Two of these stiffen the 1 mm steel top of a file cabinet from below. The front one also backs a sliding lock rod.

- The top's side flanges leave 898 mm between them.
- Load: 150 N spread along each stiffener.
- The rod is 2 mm thick and runs along the stiffener. Its upper edge is 1.3 mm below the top sheet. Locked, it is pushed up with 173 N at each end, 430 mm from the middle, and may rise no more than 0.5 mm.
- Two clips carry the rod, 380 mm either side of the middle. Each has a flat seat 10.5 mm below the top sheet and a 4 mm rivet, 23.5 mm behind the rod's centre line.
- Front and rear stiffeners should be interchangeable.
- It is joined to the top before painting.
- 40,000 a year.

A hat section answers both jobs: its flanges lie flat under the top, and its crown gives the clips their seat. It is 1 mm DC01, pierced, blanked and folded. The clips' seat sets the height of 10.5 mm.

The crown is 38 mm wide and centred on the clips' rivets, so the front web stands 3.5 mm behind the rod. The 14 mm flange reaches forward over the rod. Being 1 mm thick, it leaves the rod 0.3 mm of play and takes the upward push into the top sheet. At 890 mm long, the section still covers the rod where the push comes, 430 mm out.

Bending is mild: 150 x 890 / 8 = 16.7 N m over about 400 mm³, with the top sheet working along, gives some 42 MPa.

Both pieces carry the two 4.3 mm rivet holes. The rear one doesn't use them, but a single part serves both places.

The part in OpenSCAD (millimetres):

```openscad
// Top stiffener.

$fn = 96;

DECK_T = 1;
RIVET_HOLE = 4.3;
SPOT_FLANGE = 14;
STIFFENER_W = 38;
STIFFENER_H = 10.5;
STIFFENER_L = 890;
CLIP_X = [-380, 380];

eps = 0.01;

// Points of an arc about c, from angle a0 to angle a1, a quarter turn apart.
function arc(c, r, a0, a1) =
    let (n = $fn / 4)
    [for (i = [0 : n]) let (a = a0 + (a1 - a0) * i / n) c + r * [cos(a), sin(a)]];

// Hat channel along X: its crown on z = 0, its flanges at the top.
module hat(t, width, height, length) {
    // each bend has one centre: radius t inside, 2 * t outside
    crown_bend = [width / 2 - 2 * t, 2 * t];
    flange_bend = [width / 2 + t, height - 2 * t];

    face = concat(
        arc(crown_bend, 2 * t, -90, 0),
        arc(flange_bend, t, 180, 90),
        [[width / 2 + SPOT_FLANGE, height - t]]
    );
    back = concat(
        [[width / 2 + SPOT_FLANGE, height]],
        arc(flange_bend, 2 * t, 90, 180),
        arc(crown_bend, t, 0, -90)
    );
    half = concat(face, back);

    rotate([90, 0, 90])
        linear_extrude(height = length, center = true)
            polygon(concat(
                half,
                [for (i = [len(half) - 1 : -1 : 0]) [-half[i][0], half[i][1]]]
            ));
}

module stiffener() {
    difference() {
        hat(DECK_T, STIFFENER_W, STIFFENER_H, STIFFENER_L);
        for (x = CLIP_X)
            translate([x, 0, -eps])
                cylinder(d = RIVET_HOLE, h = DECK_T + 2 * eps);
    }
}

stiffener();
```
